- One of two long uprights that form the spine of a mobile robot's chassis, with a sliding battery between them.
- Datum: the floor under the machine's centre, y to the rear, z up.
- Below: a floor plate with its top at z 32 and slots 30.2 × 4.2 mm at y 0 and ±290. Above: a flat shelf with its underside at z 165. Both run to y ±330.
- A 20 mm pivot pin passes through at y −130, z 100.
- A 4 mm crosswise lug with a 30 mm high tab enters at y 318, z 100.
- Felt pads, 90 × 24 mm, stick to the inner face at y ±185, z 147.
- Load: 950 N midway between supports at y −130 and y 308.
- Dry indoor use; keep it light. 40 a year.

This is a beam 438 mm between supports, and it also has to locate its neighbours. A flat 4 mm plate of S235, laser cut, does both. It is 660 mm long and 133 mm high, the full height between floor plate and shelf, with three tabs for the floor plate's slots. It is then welded in.

Four windows of 80 × 60 mm save about 0.6 kg. At a window the bending stress is 950 × 438 / 4 / 10,500 = 10 MPa, and shear across the opening adds about 12, so the loss of section doesn't matter. The windows end at z 130, which leaves a solid strip above them for the felt pads. None is cut around the pivot, where the pin has a 20.2 mm hole in full plate.

The lug's slot has relieved corners like any slot for a square tab. The plate is flat and has no hand, so one drawing serves both sides.

The part in build123d (millimetres):

```python
"""Web, drawn flat: x here is the machine's y, y is its height z above the floor, and the thickness lies along z."""

import math
from functools import cache
from itertools import groupby
from typing import NamedTuple
from build123d import *

CLEARANCE = 28
PLATE_T = 4
SHELF_Z = 165
WEB_Y = 330
TAB_L, TAB_H, TAB_PLAY, RELIEF_R, WEB_TABS = 30, 3.5, 0.2, 1, (-290, 0, 290)  # tabs and slots locate the plates for welding
TAIL_SCREW = (70, 100)
TAIL_LUG_Y = 320
WHEEL_D = 200
PIVOT_Y = -130
PIVOT_D = 20
PAN_TOP = CLEARANCE + PLATE_T
AXLE_Z = WHEEL_D / 2
UP = (0, 0, 1)


class Bore(NamedTuple):
    """A drilled hole. With a pitch it is tapped to its depth; sink is the countersink's diameter."""
    at: tuple
    along: tuple
    d: float
    depth: float
    pitch: float = 0
    sink: float = 0
    reamed: bool = False

    @property
    def drill_d(self):
        return round(self.d - 0.2, 1) if self.reamed else round(self.d - self.pitch, 2)

    @property
    def drill_depth(self):
        return self.depth + 2 * self.pitch + 0.6 * self.reamed


@cache
def hole_shape(hole):
    r, core = hole.d / 2, hole.drill_d / 2
    mouth = [(hole.sink / 2, 0), (r, hole.sink / 2 - r)] if hole.sink else [(r, 0)]
    step = [(r, hole.depth), (core, hole.depth)] if core < r else []
    return turned([(0, 0), *mouth, *step, (core, hole.drill_depth), (0, hole.drill_depth + 0.6 * core)])


def drill(holes):
    """Cuts the holes, with their points and countersinks, into the part being built."""
    for sizes, alike in groupby(holes, lambda h: h[2:]):
        shape = hole_shape(Bore((0, 0, 0), UP, *sizes))
        with Locations(*[Plane(h.at, z_dir=h.along) for h in alike]):
            add(shape, mode=Mode.SUBTRACT, clean=False)


def pierce(points, d):
    """Upright holes right through the part being built."""
    with Locations(*points):
        Cylinder(d / 2, 2000, mode=Mode.SUBTRACT)


def contour(points):
    """The corners (x, y, arc) of a closed outline. A third number on a point is a chamfer, or if negative a radius; arc is the radius by which a corner is reached, positive to the left."""
    out = []
    for before, point, after in zip(points[-1:] + points[:-1], points, points[1:] + points[:1]):
        if len(point) == 2:
            out.append((*point, 0))
            continue
        p = Vector(point[:2])
        a, b = (Vector(before[:2]) - p).normalized(), (Vector(after[:2]) - p).normalized()
        radius = max(-point[2], 0)
        leg = radius / math.tan(math.radians(a.get_angle(b)) / 2) if radius else point[2]
        out += [((p + a * leg).X, (p + a * leg).Y, 0), ((p + b * leg).X, (p + b * leg).Y, math.copysign(radius, b.cross(a).Z))]
    return out


def outline(points, plane=Plane.XY):
    corners = contour(points)
    with BuildSketch(plane) as sketch:
        with BuildLine():
            for a, b in zip(corners[-1:] + corners[:-1], corners):
                if b[2]:
                    RadiusArc(a[:2], b[:2], -b[2])
                else:
                    Line(a[:2], b[:2])
        make_face()
    return sketch.sketch


def turned(profile, holes=()):
    """A profile of (r, z) revolved about z, then drilled."""
    with BuildPart() as part:
        revolve(outline(profile, Plane.XZ), Axis.Z)
        drill(holes)
    return part.part


def plate(points, thickness, rounds=(), windows=(), holes=(), slots=()):
    """A flat blank on z = 0, with round cut-outs (points, d), windows (points, w, l), drilled holes, and relieved slots for tabs (points, w, l)."""
    with BuildPart() as part:
        extrude(outline(points), thickness, dir=UP)
        for centres, d in rounds:
            pierce(centres, d)
        for centres, w, l in windows:
            with BuildSketch():
                with Locations(*centres):
                    RectangleRounded(w, l, min(w, l, 40) / 4)
            extrude(amount=thickness, mode=Mode.SUBTRACT)
        for centres, w, l in slots:
            with BuildSketch():
                with Locations(*centres):
                    Rectangle(w + TAB_PLAY, l + TAB_PLAY)
                    with GridLocations(w, l, 2, 2):
                        Circle(RELIEF_R)
            extrude(amount=thickness, mode=Mode.SUBTRACT)
        drill(holes)
    return part.part


def tab(x, y, way):
    """The corners of a tab in an anticlockwise outline; way is -1 on a lower edge and 1 on an upper one."""
    half, tip = way * TAB_L / 2, y + way * TAB_H
    return [(x + half, y), (x + half, tip, 0.8), (x - half, tip, 0.8), (x - half, y)]


@cache
def make_web():
    points = [(-WEB_Y, PAN_TOP), *[p for y in WEB_TABS for p in tab(y, PAN_TOP, -1)], (WEB_Y, PAN_TOP), (WEB_Y, SHELF_Z), (-WEB_Y, SHELF_Z)]
    return plate(points, PLATE_T, rounds=[([(PIVOT_Y, AXLE_Z)], PIVOT_D + 0.2)], windows=[([(y, AXLE_Z) for y in (-260, 0, 110, 260)], 80, 60)],
                 slots=[([(TAIL_LUG_Y - PLATE_T / 2, TAIL_SCREW[1])], PLATE_T, TAB_L)])


result = make_web()
```
